Seal the service lid under a drone's battery well, where the power board lies. Spray and hose water strike it from below, without standing pressure. Datum: the battery's centreline, y rearward.

- Well rim: flat, 210.8 mm wide, from y = -42.4 to 72.4. Outer corners are rounded about 13 mm in front and 7 mm at the rear. The wall's edge is only 1.8 mm wide.
- Screw bosses, level with the rim: at x = ±29 and ±87, on y = -38.2 and 68.2. They reach inward to y = -35.3 and 65.3. The screws are 2.9 mm tapping screws.
- Lid: flat aluminium sheet 1.5 mm thick, of the rim's outline.

The lid comes off for service, and the seal should stay with it. It must seal without bending the thin lid between screws. 4,000 a year.

A thin lid on eight small screws can't press a hard gasket evenly, so I choose soft closed-cell EPDM foam. It is 2 mm thick and closes to 1.4 mm, a squeeze of 30%, which takes up the moulded rim's unevenness with little force. Nothing hard stops the lid at 1.4 mm: a screw driven tight would crush the foam at its boss and bend the lid. So each screw is turned in until its head just touches the lid, and then only half a turn more. At a pitch of 1.1 mm that closes the foam by about 0.55 mm.

Self-adhesive backing fixes it to the lid, so both come off together.

The outline follows the lid. The window is 198 x 96 mm. That leaves strips 6.4 mm wide at the sides, enough to cover the 1.8 mm edge even if the lid sits a little off. In front and behind they are 9.4 mm wide and pass 2.3 mm inside the screw bosses, so each boss lies wholly on foam. The eight holes are 3.2 mm.

It is a flat shape with one window, cut in one stroke on a steel rule.

CAD program (CadQuery, mm):

```python
"""Well gasket."""

from math import radians, tan
import cadquery as cq


def slope(angle):
    return tan(radians(angle))


BATTERY_DRAFT = 0.7
BATTERY_HALF_X = 105
BATTERY_HALF_Y = 42
BAY_END = 72
BAY_FRONT_RADIUS = 13
BAY_END_RADIUS = 7
WELL_BOTTOM = 242
WELL_WALL = 2.2
CASE_TOP = 412
LID_SCREWS = [(x, y) for x in (-87, -29, 29, 87) for y in (3.8 - BATTERY_HALF_Y, BAY_END - 3.8)]
LID_FOAM = 2


def well_wall(half, z):
    """The outside of the well, where the battery's plan reaches half from its middle."""
    return half + WELL_PLAY + WELL_WALL - (CASE_TOP - z) * slope(BATTERY_DRAFT)


WELL_PLAY = 0.3
WELL_RIM = BATTERY_HALF_X - well_wall(BATTERY_HALF_X, WELL_BOTTOM)
SCREW_HOLE = 3.2

length = 2 * BATTERY_HALF_X
width = BATTERY_HALF_Y + BAY_END
middle = (0, (BAY_END - BATTERY_HALF_Y) / 2, 0)
thickness = LID_FOAM

window = (
    cq.Workplane("XY", origin=middle)
    .rect(length - 2 * 6, width - 2 * 9)
    .extrude(thickness)
    .edges("|Z")
    .fillet(3)
)

gasket = (
    cq.Workplane("XY", origin=middle)
    .rect(length - 2 * WELL_RIM, width - 2 * WELL_RIM)
    .extrude(thickness)
    .edges("|Z and <Y")
    .fillet(BAY_FRONT_RADIUS - WELL_RIM)
    .edges("|Z and >Y")
    .fillet(BAY_END_RADIUS - WELL_RIM)
    .cut(window)
    .faces(">Z")
    .workplane(origin=(0, 0, 0))
    .pushPoints(LID_SCREWS)
    .hole(SCREW_HOLE)
)

result = gasket
```
